- Keeps dust and water jets (IP55) out of a motor's terminal box, under its lid.
- Box rim: 182 mm square outside, 186 mm at the screw corners. Its opening is 169 mm square with the corners cut off by about 25 mm.
- Lid: a die-cast flange 186 mm square and 4 mm thick, unmachined, as is the rim.
- Four M6 screws, one in each corner, on a 170 mm square.
- Electricians take the lid off for wiring and put it back, so the gasket must survive reuse.
- Oily hands and splashes of gear oil.
- Needed: 3,000 a year.

With screws only in the corners, 170 mm apart, the thin lid bows a little between them, and neither face is machined. The gasket has to make up for both, so it is soft and thick: NBR rubber, 2 mm, squeezed to about 1.6 mm. NBR also stands the oil, and springs back when the lid comes off.

The outside is 184 mm square, between rim and lid, so it covers the rim along the sides and stays under the lid's edge. The inside is the box's opening, 169 mm with its corners cut off, which leaves a band of 7.5 mm along the sides and wide corners for the screws.

The screws pass through 6.6 mm holes, outside the sealed space. There are 3.7 mm of rubber between each hole and the edge, enough not to tear when the gasket is lifted off.

It is cut flat from sheet in one stroke of a steel-rule die.

The part in CadQuery (millimetres):

```python
"""Lid gasket."""

import cadquery as cq

BOX_GASKET = 2
THREADS = {5: (0.8, 5.5, 8), 6: (1, 6.6, 10), 8: (1.25, 9, 13), 12: (1.75, 13.5, 18), 16: (2, 17.5, 24)}
BOX = 176
BOX_CORNER = 26
BOX_WALL = 3.5
BOX_RIM = 188
LID_SCREWS = 170
LID_GASKET_OUTSIDE, LID_GASKET_INSIDE = (BOX_RIM - 4, BOX_RIM - 4, 7), (BOX - 2 * BOX_WALL, BOX_CORNER, 5)


def rounded(length, width, radius, thickness):
    return cq.Workplane("XY").rect(length, width).extrude(thickness).edges("|Z").fillet(radius)


def octagon(size, corner, radius, thickness):
    return (
        cq.Workplane("XY")
        .rect(size, size)
        .extrude(thickness)
        .edges("|Z")
        .chamfer(corner)
        .edges("|Z")
        .fillet(radius)
    )


def corners(size):
    return [(x * size / 2, y * size / 2) for x in (-1, 1) for y in (-1, 1)]


thickness = BOX_GASKET

result = (
    rounded(*LID_GASKET_OUTSIDE, thickness)
    .cut(octagon(*LID_GASKET_INSIDE, thickness))
    .faces(">Z")
    .workplane(origin=(0, 0, 0))
    .pushPoints(corners(LID_SCREWS))
    .hole(THREADS[6][1])
)
```
